This part is a robot's elbow: it joins the forearm to the lower arm's fork and to the link rod that lifts it. Sizes are from the elbow axis and the middle plane. The fork's legs leave 320 mm. A 100 mm stub pin comes in from each leg, ends at 142.5 mm, carries about 40 kN and clamps a spacer against the housing at 156 mm. The forearm's face is 245 mm ahead and 300 mm up, with a 312 mm register, eleven M16 threads on a 360 mm circle and a hole for a 12 mm dowel 184 mm below its middle; it brings about 14 kN m. The rod's pin lies 450 mm back and 130 mm up. It pulls with 75 kN through two 110 mm taper roller bearings, and its fork sweeps about 128 mm round it, outside 45 mm from the middle plane. A cable bundle must pass from below into the forearm. Dust and spray are constant. 120 a year.

Three joints in different places and a cable way through the middle call for a hollow sand casting. Ductile iron takes the rod's pull and the starts and stops.

A through shaft would block the cables. Each stub pin therefore ends in a 14 mm deep socket in the hub's face and is held by six M12 screws, and the 208 mm hub is hollow. The cables enter at a port on its underside, turned to the middle of the elbow's swing, and run through a 104 mm duct into the forearm.

The body is a boat-shaped shell with a 20 mm wall, 312 mm wide at most, inside the fork's 320. The wall thins to about 12 mm in front of the duct's lower end and beside the web at the back.

The shell's top is a tray 20 mm deep, which without an outlet would hold spray and dust on both sides of the spine. A 12 mm drain hole therefore runs out through the rim on each side, 12 mm behind the collar, where water gathers when the forearm dips. It cuts 2 mm below the tray's floor, so that no lip holds water back if the floor is cast a little low.

Toward the rod it narrows to a web 56 mm thick, which ends in a 152 mm eye, 84 mm wide. The shell is cut back to 134 mm round the rod's pin, so that the rod's fork swings clear.

In front, a 110 mm long collar gives the M16 screws a long grip.

The model, in build123d:

```python
"""Elbow housing."""

import functools
import math
from collections import namedtuple
from build123d import *

FOREARM_RISE = 300
CRANK_PIN = (450, 130)  # the rod's pin, back and up from the elbow axis
ELBOW_RANGE = (-35, 80)  # degrees that the forearm swings down and up from square to the lower arm, as far as the links clear each other
UP = (0, 0, 1)
NEAR = (0, -1, 0)
FAR = (0, 1, 0)
FRONT = (-1, 0, 0)
BACK = (1, 0, 0)
SIDES = (-1, 1)  # near and far
STOCK = 3  # on each machined face of a casting
DRAFT = 1.5
LEAD_IN, MILL_R = 1, 10
SPIGOT_SLIP = 0.12
DOWEL_PLAY = 0.1
RING_PRESS = 0.03  # on the diameter, where a bearing's ring is pressed
PITCHES = {3: 0.5, 4: 0.7, 5: 0.8, 6: 1, 8: 1.25, 10: 1.5, 12: 1.75, 16: 2, 20: 2.5, 24: 3}
CLEARANCE = {3: 3.4, 4: 4.5, 5: 5.5, 6: 6.6, 8: 9, 10: 11, 12: 13.5, 16: 17.5, 20: 22}
HEAD_SEAT = {6: 11, 8: 15, 10: 18, 12: 20, 16: 26, 20: 33}


def polar(radius, angle, centre=(0, 0)):
    return centre[0] + radius * math.cos(math.radians(angle)), centre[1] + radius * math.sin(math.radians(angle))


def circle_of(radius, count, start=0, centre=(0, 0)):
    return [polar(radius, start + 360 * k / count, centre) for k in range(count)]


def on_x(points, x):
    return [(x, y, z) for y, z in points]


def on_y(points, y):
    return [(x, y, z) for x, z in points]


def rim_y(radius, angle, y, centre=(0, 0)):
    """A spot on a rim about an axis along y, as a list, and the way from it to the axis."""
    return on_y([polar(radius, angle, centre)], y), on_y([polar(-1, angle)], 0)[0]


def rounded(*corners):
    """A face through corners (u, v) or (u, v, radius)."""
    points, runs = [Vector(c[0], c[1]) for c in corners], []
    for k, corner in enumerate(corners):
        here, radius = points[k], corner[2] if len(corner) > 2 else 0
        back, ahead = (points[k - 1] - here).normalized(), (points[(k + 1) % len(points)] - here).normalized()
        half = math.radians(back.get_angle(ahead)) / 2
        leg = radius / math.tan(half)
        runs.append((here + back * leg, here + (back + ahead).normalized() * (radius / math.sin(half) - radius), here + ahead * leg) if radius else (here,))
    edges = []
    for run, following in zip(runs, runs[1:] + runs[:1]):
        if len(run) == 3:
            edges.append(Edge.make_three_point_arc(*run))
        edges.append(Edge.make_line(run[-1], following[0]))
    return Face(Wire(edges))


def oblong(u, v, width, height, radius):
    return rounded(*[(u + a * width / 2, v + b * height / 2, radius) for a, b in ((-1, -1), (1, -1), (1, 1), (-1, 1))])


def disc(u, v, radius):
    return Face(Wire.make_circle(radius, Plane((u, v, 0))))


def side_plane(y):
    return Plane((0, y, 0), x_dir=BACK, z_dir=NEAR)


def prism(face, start, end, draft=0, plane=side_plane):
    """A face in x and z, drawn out along y from start to end; with a draft it shrinks on the way."""
    first, last = plane(start), plane(end)
    if not draft:
        return Solid.extrude(first * face, last.origin - first.origin)
    rim = face.outer_wire()
    smaller = rim.offset_2d(-abs(end - start) * math.tan(math.radians(draft)), kind=Kind.INTERSECTION)
    return Solid.make_loft([first * rim, last * smaller], ruled=True)


def slab(face, start, end, draft=0):
    """The same for a face in x and y, along z."""
    return prism(face, start, end, draft, Plane.XY.offset)


def both_ways(face, half, draft=DRAFT):
    """A prism with its draft on each side of the parting at y = 0."""
    return prism(face, 0, -half, draft) + prism(face, 0, half, draft)


def turned(profile, at=(0, 0, 0), way=UP):
    """A profile of corners (radius, height), revolved about the line through at along way."""
    return Plane(at, z_dir=way) * Solid.revolve(Plane.XZ * rounded(*profile), 360, Axis.Z)


def rod_of(d, start, end):
    way = Vector(end) - Vector(start)
    return Solid.make_cylinder(d / 2, way.length, Plane(start, z_dir=way))


def block(x0, x1, y0, y1, z0, z1):
    return Solid.make_box(x1 - x0, y1 - y0, z1 - z0, Plane((x0, y0, z0)))


def oval(plane, u0, u1, v0, v1, fullness):
    """A full oval on a plane, u0 to u1 long and v0 to v1 wide, which leans in by the draft on both sides of v = 0."""
    middle, half, edges = (u0 + u1) / 2, (u1 - u0) / 2, []
    for wide in (v1, v0):
        lean, points = math.tan(math.radians(DRAFT)) * abs(wide), []
        for k in range(13):
            c, s = polar(1, 15 * k)
            reach = (abs(c) ** fullness + abs(s) ** fullness) ** (-1 / fullness)
            points.append((middle + (half - lean * s * reach) * c * reach, wide * s * reach))
        ways = [Vector(-lean, way * wide).normalized() for way in (1, -1)]
        edges.append(Edge.make_spline([Vector(p) for p in points], [w * abs(wide) * 0.26 for w in ways], parameters=list(range(13)), scale=False))
    return plane * Wire(edges)


def cut_away(*solids):
    add(list(solids), mode=Mode.SUBTRACT)


Holes = namedtuple("Holes", "name spots way d depth thread thread_depth pitch kind")
Seat = namedtuple("Seat", "name at way d depth opening rough fit")
Spigot = namedtuple("Spigot", "name at way d depth outside rough")
Flat = namedtuple("Flat", "name at way length width depth")


def drilled(name, spots, way, d, depth, kind="drill"):
    """kind: "drill", "ream", "flat" (a counterbore), "point" (one that ends in the drill's cone) or "sink" (a 90 degree countersink of that diameter)."""
    return Holes(name, spots, way, d, depth, 0, 0, 0, kind)


def tapped(name, spots, way, size, depth, pitch=None):
    pitch = pitch or PITCHES[size]
    return Holes(name, spots, way, round(size - pitch, 1), depth + 2 * pitch, size, depth, pitch, "tap")


def dowelled(name, spots, way, dowel, pressed=True, play=DOWEL_PLAY):
    """A dowel (diameter, length) is pressed to half its length into one piece, and slides into the other."""
    return drilled(name, spots, way, dowel[0] + play * (not pressed), dowel[1] / 2 + 3 * (not pressed), "ream")


def grease_way(spots, way, depth):
    return [tapped("grease port", spots, way, 10, 9, 1), drilled("grease way", spots, way, 4, depth)]


def seat(name, at, way, d, depth, opening, rough=None, fit=False):
    """A round cut, d across and depth deep from its mouth at. Its floor is a ring round opening; rough is the diameter before the cut, if it is cored."""
    return Seat(name, at, way, d, depth, opening, rough or opening, fit)


def facing(name, at, way, d, opening, depth=STOCK):
    """A ring that is faced down to the level of at."""
    return seat(name, tuple(Vector(at) - Vector(way) * depth), way, d, depth, opening)


def face_plane(at, way):
    """The plane at a spot, with z out of the work."""
    return Plane(at, x_dir=FAR if abs(way[0]) > 0.99 else Vector(BACK) - Vector(way) * way[0], z_dir=-Vector(way))


def mill(cuts):
    for cut in cuts:
        plane = face_plane(cut.at, cut.way)
        if isinstance(cut, Flat):
            tool = slab(oblong(0, 0, cut.length, cut.width, MILL_R), 0, cut.depth + 1)
        elif isinstance(cut, Spigot):
            r = cut.d / 2
            tool = turned([(r, -cut.depth), (cut.outside / 2, -cut.depth), (cut.outside / 2, 1), (r - LEAD_IN - 1, 1), (r, -LEAD_IN)])
        else:
            r = cut.d / 2
            mouth = [(r, -LEAD_IN), (r + LEAD_IN, 0), (0, 0)] if cut.fit else [(r, 1), (0, 1)]
            tool = turned([(0, -cut.depth), (r, -cut.depth), *mouth])
        cut_away(plane * tool)


def drill(groups):
    for holes in groups:
        r = holes.d / 2
        if holes.kind == "sink":
            profile = [(0, -r), (r + 1, 1), (0, 1)]
        elif holes.thread:
            profile = [(0, -holes.depth), (r, -holes.depth), (r, -holes.thread_depth), (holes.thread / 2, -holes.thread_depth), (holes.thread / 2, 1), (0, 1)]
        else:
            profile = [(0, -holes.depth - 0.6 * r * (holes.kind == "point")), (r, -holes.depth), (r, 1), (0, 1)]
        tool = turned(profile)
        cut_away(*[face_plane(spot, holes.way) * tool for spot in holes.spots])


PORT_D, PORT_BOSS_D = 64, 116  # of the harness's ways into the arm, out of its fork and into the elbow
PORT_SCREWS = [polar(46, angle) for angle in (30, 150, 210, 330)]
ELBOW_BEARING = (100, 180, 37, 34, 29)


def port_screws(port):
    return tapped("clamp ring screws", [tuple(port.from_local_coords(spot)) for spot in PORT_SCREWS], tuple(-port.z_dir), 6, 12)


CHEEK_IN = 45
EYE_R, EYE_HALF = 76, 42
ROD_BEARING, ROD_BEARING_Y = (60, 110, 23.75, 22, 19), 6  # 30212
EYE_PORTS = (20, -60)  # angles of the grease nipple and the outlet in an eye


def eye_cuts(x, z, across=2 * EYE_R):
    """Both faces and bearing seats of an eye that carries a pair of taper roller bearings."""
    return [cut for s in SIDES for cut in (
        facing("eye face", (x, s * EYE_HALF, z), (0, -s, 0), across + 8, 96),
        seat("bearing seat", (x, s * EYE_HALF, z), (0, -s, 0), ROD_BEARING[1] - RING_PRESS, EYE_HALF - ROD_BEARING_Y, 92, fit=True))]


def eye_holes(x, z):
    return [holes for angle in EYE_PORTS for holes in grease_way(*rim_y(EYE_R, angle, 0, (x, z)), 31)]


def eye_boss(x, z):
    half = EYE_HALF + STOCK
    return turned([(0, -half), (EYE_R - 1.5, -half), (EYE_R, 0), (EYE_R - 1.5, half), (0, half)], (x, 0, z), FAR)


def eye_bore(x, z):
    return turned([(0, -70), (47.5, -70), (49, 0), (47.5, 70), (0, 70)], (x, 0, z), FAR)


ROOT_FACE = -245
ROOT_SPIGOT = 312
ROOT_BOLTS = [polar(180, angle) for angle in (-33, -12, 9, 30, 51, 104, 125, 146, 167, 188, 209)]  # from behind, clear of the spine
ROOT_DOWEL_AT, ROOT_DOWEL = polar(184, 270), (12, 32)  # it sets the roll of the forearm
COLLAR_LENGTH = 110
COLLAR = [(0, 7 + STOCK), (ROOT_SPIGOT / 2 + STOCK, 7 + STOCK), (ROOT_SPIGOT / 2 + STOCK, STOCK), (218, STOCK), (218, -62, 8), (204, -68), (202, -COLLAR_LENGTH - 2, 6), (0, -COLLAR_LENGTH - 2)]
COLLAR_BORE = [(0, 60), (138, 60), (138, -14), (162, -36), (164, -86), (158, -92), (0, -92)]
BOAT_ROWS = [(-10, -96, 100, 140, 4), (40, -140, 190, 148, 3.2), (100, -190, 285, 154, 2.6), (168, -215, 338, 156, 2.4)]  # z, front, back, half width, fullness
BOAT_WALL, ELBOW_HUB_R, ELBOW_HUB_FACE = 20, 104, 156
SPINE = [(-150, 140), (340, 140), (372, 165, 30), (318, 290, 250), (175, 440, 300), (-30, 502, 400), (-150, 496)]
SPINE_Y, SPINE_RIM = (22, 44), (-8, 78)
SPINE_PADS = [(92, 372, 110), (112, 280, 64)]  # x, z, length
CABLE_DOME = (-78, FOREARM_RISE - 62)  # y, z
COLLAR_WAY, COLLAR_WAY_D = ((-95, 0, 85), (-205, 0, 215)), 104  # for the harness, from the boat into the collar
TAIL = [(200, 64), (300, 88, 60), (405, 100), (450, 70), (450, 200), (300, 222, 100), (200, 150)]
ELBOW_PIN_SCREWS = circle_of(32, 6)
ELBOW_SOCKET, FORK_SWING = 14, 134
ELBOW_PORT_TURN = sum(ELBOW_RANGE) / 2  # the port looks at the fork's grommet in the middle of the elbow's range
ELBOW_PORT = face_plane(*on_y([polar(ELBOW_HUB_R + 2, ELBOW_PORT_TURN - 90)], -45), *on_y([polar(1, ELBOW_PORT_TURN + 90)], 0))
EYE_EARS = (40, 200)  # by which the vises hold it
SPINE_CLAMPS = [(200, 250), (200, 330), (10, 340), (10, 420)]  # holes to hold it on the machine
DRAIN_D, DRAIN_AT = 12, (ROOT_FACE + COLLAR_LENGTH + 20, BOAT_ROWS[-1][0] - BOAT_WALL + 4)  # out of the tray on the shell's top, from 2 below its floor; the rim slants there, so an end mill starts them
ELBOW_CUTS = [
    facing("spigot end", (ROOT_FACE - 7, 0, FOREARM_RISE), BACK, ROOT_SPIGOT + 12, 270),
    Spigot("forearm spigot", (ROOT_FACE - 7, 0, FOREARM_RISE), BACK, ROOT_SPIGOT - SPIGOT_SLIP, 7, 444, ROOT_SPIGOT + 2 * STOCK),
    *[cut for s in SIDES for cut in (
        facing("hub face", (0, s * ELBOW_HUB_FACE, 0), (0, -s, 0), 2 * ELBOW_HUB_R + 8, 0),
        seat("pin socket", (0, s * ELBOW_HUB_FACE, 0), (0, -s, 0), ELBOW_BEARING[0], ELBOW_SOCKET, 0, fit=True))],
    *eye_cuts(*CRANK_PIN, EYE_EARS[1]),
]
ELBOW_HOLES = [
    drilled("forearm screws", on_x([(y, FOREARM_RISE + z) for y, z in ROOT_BOLTS], ROOT_FACE), BACK, CLEARANCE[16], COLLAR_LENGTH + 4),
    drilled("forearm screw seats", on_x([(y, FOREARM_RISE + z) for y, z in ROOT_BOLTS], ROOT_FACE + COLLAR_LENGTH + 4), FRONT, HEAD_SEAT[16], 4, "flat"),
    *[tapped("pin screws", on_y(ELBOW_PIN_SCREWS, s * (ELBOW_HUB_FACE - ELBOW_SOCKET)), (0, -s, 0), 12, 22) for s in SIDES],
    tapped("valve mounting holes", on_y([(x + s * (length / 2 - 14), z) for x, z, length in SPINE_PADS for s in SIDES], SPINE_Y[0] - 12), FAR, 10, 40),
    drilled("clamping holes", on_y(SPINE_CLAMPS, SPINE_Y[0]), FAR, 9, SPINE_Y[1] - SPINE_Y[0] + 4),
    *[drilled("drain holes", on_y([DRAIN_AT], s * 136), (0, -s, 0), DRAIN_D, 36) for s in SIDES],
    dowelled("forearm dowel", [(ROOT_FACE, ROOT_DOWEL_AT[0], FOREARM_RISE + ROOT_DOWEL_AT[1])], BACK, ROOT_DOWEL),
    port_screws(ELBOW_PORT),
    *eye_holes(*CRANK_PIN),
    tapped("dress pack hole", [(ROOT_FACE + 34, -218, FOREARM_RISE)], FAR, 10, 16),
]


def boat(wall=0):
    rows = [(z - 2 * wall * (z > 150), x0 + wall * 1.3, x1 - wall * 1.9, half - wall, n) for z, x0, x1, half, n in BOAT_ROWS]
    return Solid.make_loft([oval(Plane.XY.offset(z), x0, x1, -half, half, n) for z, x0, x1, half, n in rows])


@functools.cache
def elbow_hollow():
    """The cable way through the elbow housing."""
    with BuildPart() as room:
        add(boat(BOAT_WALL))
        add(rod_of(2 * (ELBOW_HUB_R - BOAT_WALL), (0, -110, 0), (0, 110, 0)))
        cut_away(*[rod_of(150, (0, s * 112, 0), (0, s * 170, 0)) for s in SIDES])
        add(turned(COLLAR_BORE, (ROOT_FACE, 0, FOREARM_RISE), FRONT))
        add(rod_of(COLLAR_WAY_D, *COLLAR_WAY))
        add(rod_of(90, (ROOT_FACE + 80, *CABLE_DOME), (ROOT_FACE + COLLAR_LENGTH + 108, *CABLE_DOME)))
        add(ELBOW_PORT * rod_of(PORT_D, (0, 0, -46), (0, 0, 24)))
    return room.part


@functools.cache
def elbow_body():
    with BuildPart() as housing:
        add(boat())
        cut_away(slab(Face(oval(Plane.XY, -190, 300, -136, 136, 2.4)), BOAT_ROWS[-1][0] - BOAT_WALL, 200))
        half = ELBOW_HUB_FACE + STOCK
        add(turned([(0, -half), (ELBOW_HUB_R - 4, -half), (ELBOW_HUB_R, 0), (ELBOW_HUB_R - 4, half), (0, half)], way=FAR))
        add([turned(COLLAR, (ROOT_FACE, 0, FOREARM_RISE), FRONT), prism(disc(0, 0, PORT_BOSS_D / 2 + 1), -26, 0, 2, ELBOW_PORT.offset)])
        add(rod_of(COLLAR_WAY_D + 2 * BOAT_WALL, *COLLAR_WAY) & block(-150, 0, -100, 100, 130, FOREARM_RISE))
        spine = rounded(*SPINE)
        add(prism(spine, *SPINE_Y))
        rim = prism(spine, *SPINE_RIM) - prism(Pos(-14, -18) * spine + Pos(-14, -40) * spine, -50, 100)
        add(rim)
        add([prism(oblong(x, z, length, 26, 12), SPINE_Y[0] - 12, SPINE_Y[1]) for x, z, length in SPINE_PADS])
        add(turned([(0, -10), (64, -10), (64, 96), (70, 98), (70, 118, 6), (54, 120), (52, 140, 8), (0, 140)], (ROOT_FACE + COLLAR_LENGTH, *CABLE_DOME), BACK))
        add(slab(oblong(ROOT_FACE + 36, 0, 44, 150, 8), FOREARM_RISE + 190, FOREARM_RISE + 222))
        cut_away(*[prism(disc(*CRANK_PIN, FORK_SWING), s * 110, s * (CHEEK_IN - 6), DRAFT) for s in SIDES])
        add(both_ways(rounded(*TAIL), 28))
        add([eye_boss(*CRANK_PIN), both_ways(oblong(*CRANK_PIN, *EYE_EARS, 14), EYE_HALF + STOCK)])
    return housing.part


with BuildPart() as housing:
    add(elbow_body())
    cut_away(elbow_hollow(), eye_bore(*CRANK_PIN))
    mill(ELBOW_CUTS)
    drill(ELBOW_HOLES)

result = housing.part
```
